- Couples two pulleys in a vacuum robot's arm without slip or backlash. Two work against each other, so 400 are needed a year.
- Datum: the large pulley's axis; the small one's is 192 mm away.
- Tracks: Ø130 and Ø64.95; the ratio must come out at exactly 2 : 1.
- Each end hooks over a radial Ø4 pin and must swivel on it.
- Wrap from the free span to the pin, at mid travel: 99.75° on the large pulley, 174° on the small one.
- Travel: ±80° and ±160°.
- The two run at heights 11 mm apart and mustn't touch.
- A separate doubler will be welded on at each pin.
- Tension: 100 N, 117 N during a stroke, 692 N when somebody pushes the forearm.
- No dust, no lubricant on the track; up to 70 °C.

Thickness decides the life, since every stroke bends the strip round the small pulley. At 0.1 mm that costs 326 MPa, and 117 N over 1 mm² adds 117. The sum is a third of the 1,350 MPa at which extra-hard 301 yields. At 0.2 mm the bending alone would be 652 MPa, and the ratio would be off: 130.1 / 65.05 = 2 holds only at 0.1 mm.

Width is 10 mm, which leaves 1 mm between the two bands. The 692 N push then brings pull and bending to 1,018 MPa, still under yield.

Length follows from the path: 113 mm on the large pulley, 189 free and 99 on the small one make 401 mm between holes. With 5 mm beyond each hole the strip is 411 mm long. The holes are 4.1 mm, so that the ends swivel on their pins.

It is laser-cut flat and left flat, since it bends round the pulleys without yielding. Electropolishing takes off burr and recast metal, where cracks would start and dust would come from.

The model, in CadQuery:

```python
"""Band: a flat strip, drawn as it lies round the pulleys at mid travel."""

import math
import cadquery as cq

LEAD = 0.5  # depth of the hole cutter, well over the strip's thickness
SPAN = 192
RATIO = 2
BAND_T, BAND_W, BAND_TAIL, BAND_HOLE = 0.1, 10, 5, 4.1
BIG_TRACK_R = 65
SMALL_TRACK_R = (BIG_TRACK_R + BAND_T / 2) / RATIO - BAND_T / 2  # the ratio holds at the band's middle
BAND_LEAN = math.degrees(math.asin((BIG_TRACK_R - SMALL_TRACK_R) / SPAN))
BAND_TOUCH = 90 - BAND_LEAN  # where the free span leaves both pulleys
BIG_WRAP, SMALL_WRAP = 180 - BAND_TOUCH, 174


def polar(r, angle, x=0):
    return x + r * math.cos(math.radians(angle)), r * math.sin(math.radians(angle))


def radial(r, angle, x=0):
    """A plane on a pulley's track: its z points outward."""
    return cq.Plane(origin=(*polar(r, angle, x), 0), xDir=(*polar(1, angle + 90), 0), normal=(*polar(1, angle), 0))


big_end = BAND_TOUCH + BIG_WRAP + math.degrees(BAND_TAIL / BIG_TRACK_R)
small_end = BAND_TOUCH - SMALL_WRAP - math.degrees(BAND_TAIL / SMALL_TRACK_R)
big_mid = (BAND_TOUCH + big_end) / 2
small_mid = (BAND_TOUCH + small_end) / 2
big_outer, small_outer = BIG_TRACK_R + BAND_T, SMALL_TRACK_R + BAND_T

band = (
    cq.Workplane("XY")
    .moveTo(*polar(BIG_TRACK_R, big_end))
    .threePointArc(polar(BIG_TRACK_R, big_mid), polar(BIG_TRACK_R, BAND_TOUCH))
    .lineTo(*polar(SMALL_TRACK_R, BAND_TOUCH, SPAN))
    .threePointArc(polar(SMALL_TRACK_R, small_mid, SPAN), polar(SMALL_TRACK_R, small_end, SPAN))
    .lineTo(*polar(small_outer, small_end, SPAN))
    .threePointArc(polar(small_outer, small_mid, SPAN), polar(small_outer, BAND_TOUCH, SPAN))
    .lineTo(*polar(big_outer, BAND_TOUCH))
    .threePointArc(polar(big_outer, big_mid), polar(big_outer, big_end))
    .close()
    .extrude(BAND_W / 2, both=True)
)
for plane in (
    radial(BIG_TRACK_R, BAND_TOUCH + BIG_WRAP),
    radial(SMALL_TRACK_R, BAND_TOUCH - SMALL_WRAP, SPAN),
):
    band = band.cut(cq.Workplane(plane).circle(BAND_HOLE / 2).extrude(LEAD, both=True))

result = band
```
